- Fixed core of a small drone motor: holds the bearings and the wound stator, and bolts to the arm.
- Datum: the mounting face on the arm, z up.
- Four M2 screws on a 9 mm circle come through the arm and reach 2.0 mm above the face.
- Two ball bearings, 2 × 5 × 2.5 mm; the outer faces of the pair lie at z = 0 and z = 9.2. Their outer rings are 3.3 mm inside.
- Stator: bore 6.45 mm, core from z = 3.6 to 7.6. Its coils hang down to z = 2.55.
- Three 1 mm wires leave at the bottom, and the coils need air.
- A spinning bell closes over it, with its ceiling at z = 9.5.
- Thrust lifts the shaft with 3.5 N through the lower bearing; torque is 31 mN·m at most.
- 8,000 a year, open to dust.

Both bearings must share one axis, so the base is a turned part: aluminium 7075-T6, with the flange milled afterwards and the whole anodised but for the bearing seats. These are plugged in the bath, since a 10 µm coat would narrow them by about 0.01 mm and double their press.

The tube is 6.4 mm outside, which leaves 0.025 mm a side for the stator's adhesive. A 6.8 mm shoulder stops the core at z = 3.6. The bearing seats are 4.99 mm, a light press, with at least 0.7 mm of wall around them. Between them the bore steps in to 4.2 mm. That catches only the outer rings, and when thrust lifts the shaft, the lower bearing pushes up against the step.

The flange is 13.4 mm across and 2 mm thick, so the screws use five turns of thread and end flush, 0.55 mm below the coils. Four scallops between the screws let the wires out and air in. They come no nearer the axis than 4.6 mm, so the lower seat keeps its wall.

The part in CadQuery (millimetres):

```python
"""Motor base."""

import cadquery as cq

M2 = 2
MOTOR_PCD = 9
BASE_D, BASE_T, BASE_SCALLOP_R, BASE_SCALLOP_AT = 13.4, 2, 2.6, 7.2
TUBE_D, TUBE_TOP, SHOULDER_D, STEP_D, LEAD_IN = 6.4, 9.2, 6.8, 4.2, 0.15
BEARING_D = 5
BEARING_W = 2.5
BEARING_TIGHT = 0.01
BEARING_SEAT = BEARING_D - BEARING_TIGHT  # N7, a light press; the step between the seats stops both bearings
STATOR_Z = 3.6

bore, seat = STEP_D / 2, BEARING_SEAT / 2
base = (
    cq.Workplane("XZ")
    .polyline([
        (seat + LEAD_IN, 0), (BASE_D / 2, 0), (BASE_D / 2, BASE_T), (SHOULDER_D / 2, BASE_T), (SHOULDER_D / 2, STATOR_Z), (TUBE_D / 2, STATOR_Z),
        (TUBE_D / 2, TUBE_TOP - LEAD_IN), (TUBE_D / 2 - LEAD_IN, TUBE_TOP), (seat + LEAD_IN, TUBE_TOP), (seat, TUBE_TOP - LEAD_IN),
        (seat, TUBE_TOP - BEARING_W), (bore, TUBE_TOP - BEARING_W), (bore, BEARING_W), (seat, BEARING_W), (seat, LEAD_IN),
    ])
    .close()
    .revolve(360, (0, 0), (0, 1))
)

# air for the windings, and the leads' way out
scallops = cq.Workplane("XY").polarArray(BASE_SCALLOP_AT, 0, 360, 4).circle(BASE_SCALLOP_R).extrude(BASE_T, both=True)
motor_holes = cq.Workplane("XY").polarArray(MOTOR_PCD / 2, 45, 360, 4).circle(M2 / 2).extrude(BASE_T, both=True)

result = base.cut(scallops).cut(motor_holes)
```
